- Closes the back of the elbow drive in a desktop robot arm and carries the axle of the idler bearing. 100 a year.
- Datum: elbow axis x, with x = 0 at the drive's back face and positive outward; z runs along the forearm, and y to its front, which is to the left as seen from outside with z up.
- Drive: 57 mm across, up to 60 °C, with four M3 threads on a 38 mm circle at 45° to z.
- Forearm shell: M3 threads at y ±17, z 33, in the plane x = 0. Its recess there has a 44 mm radius about y 2.5, z 0.
- Axle: an 11.9 mm spigot, 3 mm long with a 0.4 mm chamfer on its end, behind a 19.5 mm shoulder; one M3 screw, in a 3.4 mm bore on the axis, pulls it in.
- A fork cheek turns past at x = 8.5. Away from the forearm, stay within 34 mm of the axis.
- Load: 230 N across the axle at x = 12.

The plate has to hold a short overhung axle in 8.5 mm of depth, close to a moving cheek. I print it in PETG, which stands the drive's 60 °C. It lies on its inner face, so the layers run in the plane of the plate and the axle's socket opens upward. The other way up, the socket's floor would be a 12 mm ceiling, and a sag of 0.2 mm would hold the axle's shoulder off the plate.

It is 7.5 mm thick, which leaves 1 mm to the cheek, so all six fixing screws are countersunk. A 65 mm disc covers the drive. A lobe 46 mm wide reaches up to the forearm's two threads and follows the recess with 0.4 mm to spare.

The axle's socket is 12 mm across and 3.2 deep. Over 2.1 mm of full contact, 230 N gives 230 / (11.9 × 2.1) = 9 MPa. The load acts 6 mm beyond the middle of that contact, so it also tips the axle, with 230 × 6 = 1380 N mm. The shoulder takes that only while the screw pulls with at least 1380 / 9.75 = 142 N, which is 142 / (π × 4 × 4) = 3 MPa on the wall of its insert. The threaded insert for the axle's screw goes in from the drive's side. If the screw ever pulls it loose, it lands on the spigot's end 0.5 mm further on. The screw then clamps only the insert to the axle, and the axle can tip and work its way out of the socket, so a plate with a loose insert must be replaced before the arm is used again.

CAD program (CadQuery, mm):

```python
"""Elbow side plate.

x runs inward here, against the brief's: the drive's back face lies at x = -26 and the plate's outer face at x = -33.5. y and z are the brief's.
"""

import math
import cadquery as cq

CLEAR = {2: 2.4, 3: 3.4, 4: 4.5}  # clearance holes
SINK_D = 6.9  # 90 degree countersink for ISO 10642 M3
INSERT_L = 4  # heat-set inserts, in holes 1 wider than their thread
LEAD_IN = 0.5
REAR_PCD = 38
DRUM_X = 26
TONGUE_X = 33.5
TONGUE_R = 32.5
AXLE_SPIGOT_D = 12
AXLE_SPIGOT_L = 3
RELIEF_R, RELIEF_Y, PLATE_LOBE_W, PLATE_SCREW = 44, 2.5, 46, (17, 33)
WALL_T = TONGUE_X - DRUM_X


def polar(r, angle):
    return r * math.cos(math.radians(angle)), r * math.sin(math.radians(angle))


def ring_of(pcd, count):
    """Places on a hole circle, to either side of the x axis."""
    return [polar(pcd / 2, (k + 0.5) * 360 / count) for k in range(count)]


def mirrored(half):
    return half + [(-p[0], *p[1:]) for p in reversed(half)]


def outer_face(depth=0):
    """A workplane facing outward, at a depth below the plate's outer face."""
    return cq.Workplane(cq.Plane(origin=(depth - TONGUE_X, 0, 0), xDir=(0, -1, 0), normal=(-1, 0, 0)))


# The lobe's sides run from the round tongue up to the relief arc
side = PLATE_LOBE_W / 2
lobe_r = RELIEF_R - 0.4
foot = math.sqrt(TONGUE_R**2 - side**2)
top_right = math.sqrt(lobe_r**2 - (side - RELIEF_Y) ** 2)
top_left = math.sqrt(lobe_r**2 - (side + RELIEF_Y) ** 2)

plate = (
    cq.Workplane("YZ", origin=(-TONGUE_X, 0, 0))
    .moveTo(side, foot)
    .lineTo(side, top_right)
    .threePointArc((RELIEF_Y, lobe_r), (-side, top_left))
    .lineTo(-side, foot)
    .threePointArc((0, -TONGUE_R), (side, foot))
    .close()
    .extrude(WALL_T)
    .faces("<X")
    .edges()
    .chamfer(0.5)
)

# The axle's socket, with a lead-in, and its insert hole
plate = (
    plate.copyWorkplane(outer_face())
    .circle(AXLE_SPIGOT_D / 2)
    .cutBlind(-(AXLE_SPIGOT_L + 0.2))
    .faces("<X")
    .edges(cq.selectors.RadiusNthSelector(0))
    .chamfer(LEAD_IN)
)
plate = plate.copyWorkplane(cq.Workplane("YZ", origin=(-DRUM_X, 0, 0))).cboreHole(3 + 0.3, 3 + 1, INSERT_L)

# The drive's four screws and the plate's own two, sunk 0.1 below the face
screws = ring_of(REAR_PCD, 4) + mirrored([PLATE_SCREW])
plate = (
    plate.copyWorkplane(outer_face())
    .pushPoints(screws)
    .circle(SINK_D / 2)
    .cutBlind(-0.1)
    .copyWorkplane(outer_face(0.1))
    .pushPoints(screws)
    .cskHole(CLEAR[3], SINK_D, 90)
)

result = plate
```
